The front axle of a 5 t cart rocks on a lengthwise pin. Its two cheek plates are 25 mm thick, with inner faces 540 mm apart. Each needs a housing for a bronze bush.

Take the cheek's inner face and the pin's axis as datum. The bush is 75 mm outside, a press fit, with a 42.5 mm barrel that ends level with that inner face; its flange, 90 mm across, lies outboard. The eye in the cheek will be cut to suit you. The cheek's nearest edge is 70 mm from the axis.

Each housing carries 22 kN and swings ±1.8 degrees. Both bores must line up once the axle is finished. 40 a year.

A 25 mm cheek is too short for a 42.5 mm bush, and an eye burnt by laser is no press-fit bore. I therefore turn a boss from S355 and weld it into the cheek.

Its first 25 mm is 100 mm across and fills the eye. Beyond that a collar of 112 mm lies against the cheek's outer face. It sets the depth, and it leaves 14 mm to the nearest cheek edge for the weld. The wall round the bush is at least 12.5 mm.

Welding will pull the two bosses out of line, so they go in with stock in the bore and on the end face. Afterwards both are bored to 75 mm in one line and faced to 42.5 mm, where the bush's flange seats. The 1 mm chamfers lead the bush in.

The part in CadQuery (millimetres):

```python
"""Rocker boss."""

import cadquery as cq

CHEEK_T = 25
BOSS_D = 100
BOSS_COLLAR = 112
BUSH_D = 75
BUSH_L = 42.5
CHAMFER = 1

collar = (
    cq.Workplane("XY")
    .workplane(offset=CHEEK_T)
    .circle(BOSS_COLLAR / 2)
    .extrude(BUSH_L - CHEEK_T)
    .edges("%CIRCLE")
    .chamfer(CHAMFER)
)

boss = (
    cq.Workplane("XY")
    .circle(BOSS_D / 2)
    .extrude(CHEEK_T)
    .faces("<Z")
    .edges()
    .chamfer(CHAMFER)
    .union(collar)
    .faces(">Z")
    .workplane()
    .hole(BUSH_D)
    .edges(cq.selectors.RadiusNthSelector(0))
    .chamfer(CHAMFER)
)

result = boss
```
